Background: in a prosthetic finger, the fingertip must bend by itself when the middle joint bends. A link across the middle section does this.

Requirements, with the finger straight, measured from the middle joint, x toward the tip, z toward the palm:
- First pin, 2 mm, hardened, fixed to the section behind: x 3.90, z 0.14.
- Second pin, 2 mm, fixed to the fingertip: x 22.16, z 3.60. The fingertip turns about x 20, z 0.
- Both pins stand in gaps 1.8 mm wide. The fingertip's gap has a flat floor on the side toward the tip, 1.83 mm from the second pin's middle. In the first gap another link's eye, 3.6 mm across, turns about x 2.40, z 3.56.
- Round the middle joint is a collar of 4 mm diameter, and round the fingertip's joint a bush of 3.6 mm. The link must clear both, and the floor and the other eye too, while the middle joint bends 94° and the tip 74°.
- Pull: about 100 N at worst.
- One million bends, greased, indoors.
- 80 a year.

The pins set the length: √(18.27² + 3.46²) = 18.6 mm between eyes. Everything else is a matter of room.

The part is flat, so it is cut by laser from 1.5 mm stock, which leaves 0.15 mm on each side in the gaps. The eyes are 3.4 mm across. With the collar's 2 mm radius that makes 3.7 mm, 0.2 mm under the 3.9 mm between pin and joint. The shank is 2.4 mm wide; with the finger straight it passes the fingertip's bush by about 0.1 mm, so it can't be wider. The other link's eye is 3.74 mm away, from pin to pin, so the two eyes clear each other by 0.24 mm.

It is the floor of the gap at the second pin that sets the eyes' size. A radius of 1.8 mm would leave 0.03 mm there, which is less than a laser holds, so the eye could rub or jam; 1.7 mm leaves 0.13 mm.

The eyes are reamed to 2.04 mm in a jig and run directly on the pins, as there is no room for bushes. That calls for toughened 42CrMo4, blackened. Strength is ample: beside the hole, (3.4 − 2.04) × 1.5 = 2.0 mm² carries 100 N at about 49 MPa.

The part in CadQuery (millimetres):

```python
"""Tip link, lying flat: the origin is the first pin, x runs to the second, y lies toward the palm and z is the thickness."""

import math
import cadquery as cq

MIDDLE_L = 20
LINK_T = 1.5
EYE_R = 1.7  # clears the floor of the fingertip's gap by 0.13
PIN_D = 2
RUN = 0.04
LEAD_IN = 0.3
PLATE_PIN = (3.9, 2)
TIP_PIN = (4.2, 59)


def polar(r, angle):
    return cq.Vector(r * math.cos(math.radians(angle)), r * math.sin(math.radians(angle)))


def link_length(span, anchor, pin):
    return (cq.Vector(span, 0) + polar(*pin) - polar(*anchor)).Length


def link_outline(length):
    """An eye at each end and a straight shank, with a hollow leading into each eye."""
    half, r = 1.2, 1.5
    neck = math.sqrt((EYE_R + r) ** 2 - (half + r) ** 2) + 0.1

    # the short straight between an eye and a hollow touches both circles
    reach = math.hypot(neck, half + r)
    angle = math.degrees(math.atan2(half + r, neck) + math.acos((EYE_R + r) / reach))
    eye = polar(EYE_R, angle)
    hollow = cq.Vector(neck, half + r) - polar(r, angle)

    return (
        cq.Workplane("XY")
        .moveTo(eye.x, -eye.y)
        .lineTo(hollow.x, -hollow.y)
        .tangentArcPoint((neck, -half), relative=False)
        .lineTo(length - neck, -half)
        .tangentArcPoint((length - hollow.x, -hollow.y), relative=False)
        .lineTo(length - eye.x, -eye.y)
        .threePointArc((length + EYE_R, 0), (length - eye.x, eye.y))
        .lineTo(length - hollow.x, hollow.y)
        .tangentArcPoint((length - neck, half), relative=False)
        .lineTo(neck, half)
        .tangentArcPoint((hollow.x, hollow.y), relative=False)
        .lineTo(eye.x, eye.y)
        .threePointArc((-EYE_R, 0), (eye.x, -eye.y))
        .close()
    )


TIP_LINK_L = link_length(MIDDLE_L, PLATE_PIN, TIP_PIN)
d = PIN_D + RUN
sunk = round(d + 2 * LEAD_IN, 1)

# reamed holes right through, led in from the top
result = (
    link_outline(TIP_LINK_L)
    .extrude(LINK_T)
    .faces(">Z")
    .workplane(origin=(0, 0, 0))
    .pushPoints([(0, 0), (TIP_LINK_L, 0)])
    .cskHole(d, sunk, 90)
)
```
